- Holds up the right rear corner of a chair; no stretcher helps it.
- Origin at the centre of the shoulder: x outward, y rearward, z up along the tenon.
- The batten above has a pocket 35.2 mm (x) by 44.4 mm (y), corners rounded 4. Its floor is square to the tenon, but the batten's underside slopes 11° to it, so the pocket is 5 mm deep at its centre, about 1 mm at its front edge and 9 mm at its rear. A blind round socket, 32 mm across and 51 mm deep, continues from its floor.
- A 6 mm peg crosses the axis at z = 14, within 1.5° of the x direction.
- The foot's centre must reach y = 78, z = -399, on a 22 mm felt glide whose top falls 6° outward and 8° rearward.
- When the sitter leans back, 750 N acts upward at the foot, 139 mm horizontally from the shoulder.
- Indoors, painted, on floors that are mopped.
- 200 needed each year.

The joint at the top decides this leg: 750 × 0.139 = 104 N·m. In beech, a tenon 31.95 mm across takes it at 104,000/(π × 31.95³/32) = 32 MPa, about a third of what clear beech bears. It is 50 mm long, with a chamfered tip.

The foot has to land 78 mm behind the tenon's axis. I get there with a shallow S-curve, which starts and ends parallel to the tenon. The head can then sit squarely in its pocket. Over 405 mm the offset averages 11 degrees, so grain runs through from top to foot when the leg is routed from a plank.

The leg is 35 mm thick throughout. Its depth falls from 44 mm at the pocket, where the bending is greatest, to 32 mm at the foot. The long edges are rounded to 4 mm, like the pocket's corners. The foot is cut to the floor's angle and chamfered to a 27 mm square, which holds the whole glide.

The part in CadQuery (millimetres):

```python
"""Rear leg right."""

import math

import cadquery as cq

PLAY = 0.1  # on each face of a close wood fit
SEAT_H = 480
SEAT_W = 480
SEAT_T = 27
SEAT_SLOPE = 3
BATTEN_X = 158
BATTEN_Y = 26
BATTEN_W = 45
BATTEN_H = 57
TOE, SPLAY = 9.5, 8  # they converge rearward, and lean with their legs
TENON_D = 31.95
TENON_L = 50
TENON_LEAD = 1.5
REAR_T, REAR_EDGE_R, REAR_L, REAR_SPLAY = 35, 4, 405, 6.5
REAR_Y, REAR_RAKE, REAR_HOUSED = 303, 11, 5  # rake, and depth of the shoulder's housing
REAR_W, REAR_FOOT_W, REAR_SWEEP = 44, 32, 78  # S-curve, seen from the side
REAR_SOLE = 27
GLIDE_T = 2
PEG_D, PEG_Z = 6, 14
PEG_HOLE_D = PEG_D + PLAY  # a shop bores the tenon a little nearer its shoulder, so that the peg draws it tight
SEAT_AT = cq.Location((0, -SEAT_W / 2, SEAT_H), (1, 0, 0), -SEAT_SLOPE)
BATTEN_IN_SEAT = (cq.Location((BATTEN_X, BATTEN_Y, -SEAT_T), (0, 0, 1), TOE)
                  * cq.Location((0, 0, 0), (0, 1, 0), -SPLAY))
REAR_IN_BATTEN = (cq.Location((0, REAR_Y, REAR_HOUSED - BATTEN_H + TENON_L / 2), (0, 1, 0), SPLAY - REAR_SPLAY)
                  * cq.Location((0, 0, -TENON_L / 2), (1, 0, 0), REAR_RAKE))


def peg_in_batten(leg_in_batten):
    """Square through the batten, where it crosses the leg's axis."""
    _, y, z = (leg_in_batten * cq.Location((0, 0, PEG_Z))).toTuple()[0]
    return cq.Location((0, y, z), (0, 1, 0), 90)


def sole(leg_in_batten, sweep=0):
    """The level plane of a foot, in its leg's coordinates."""
    leg_at = SEAT_AT * BATTEN_IN_SEAT * leg_in_batten
    top = cq.Vector((leg_at * cq.Location((0, sweep, 0))).toTuple()[0])
    foot = cq.Vector((leg_at * cq.Location((0, sweep, -REAR_L))).toTuple()[0])
    middle = top + (foot - top) * ((top.z - GLIDE_T) / (top.z - foot.z))
    return cq.Plane(leg_at.inverse * cq.Location(middle.toTuple(), (0, 0, 1), TOE))


def leg_tenon(leg_in_batten):
    # Round tenon with a lead-in and its peg hole
    peg_hole = cq.Workplane(
        cq.Plane(leg_in_batten.inverse * peg_in_batten(leg_in_batten))
    ).cylinder(BATTEN_W, PEG_HOLE_D / 2)
    return (
        cq.Workplane("XY")
        .circle(TENON_D / 2)
        .extrude(TENON_L)
        .faces(">Z")
        .edges()
        .chamfer(TENON_LEAD)
        .cut(peg_hole)
    )


def s_curve(way):
    """Top, middle of the upper arc, knee, middle of the lower arc, and foot; upright at both ends."""
    top = (way * REAR_W / 2, 0)
    foot = (REAR_SWEEP + way * REAR_FOOT_W / 2, -REAR_L)
    knee = ((top[0] + foot[0]) / 2, (top[1] + foot[1]) / 2)
    across, down = knee[0] - top[0], top[1] - knee[1]
    radius = (across**2 + down**2) / (2 * across)
    angle = math.atan2(across, down)
    upper = (top[0] + radius * (1 - math.cos(angle)), top[1] - radius * math.sin(angle))
    lower = (top[0] + foot[0] - upper[0], top[1] + foot[1] - upper[1])
    return top, upper, knee, lower, foot


front, rear = s_curve(-1), s_curve(1)
leg = (
    cq.Workplane("YZ", origin=(-REAR_T / 2, 0, 0))
    .moveTo(*front[0])
    .threePointArc(front[1], front[2])
    .threePointArc(front[3], front[4])
    .lineTo(*rear[4])
    .threePointArc(rear[3], rear[2])
    .threePointArc(rear[1], rear[0])
    .close()
    .extrude(REAR_T)
    .edges("%CIRCLE")
    .fillet(REAR_EDGE_R)
    .union(leg_tenon(REAR_IN_BATTEN))
)

# The foot is cut level and chamfered
foot_envelope = (
    cq.Workplane(sole(REAR_IN_BATTEN, REAR_SWEEP))
    .rect(REAR_SOLE, REAR_SOLE)
    .workplane(offset=SEAT_H)
    .rect(REAR_SOLE + 2 * SEAT_H, REAR_SOLE + 2 * SEAT_H)
    .loft()
)

result = leg.intersect(foot_envelope)
```
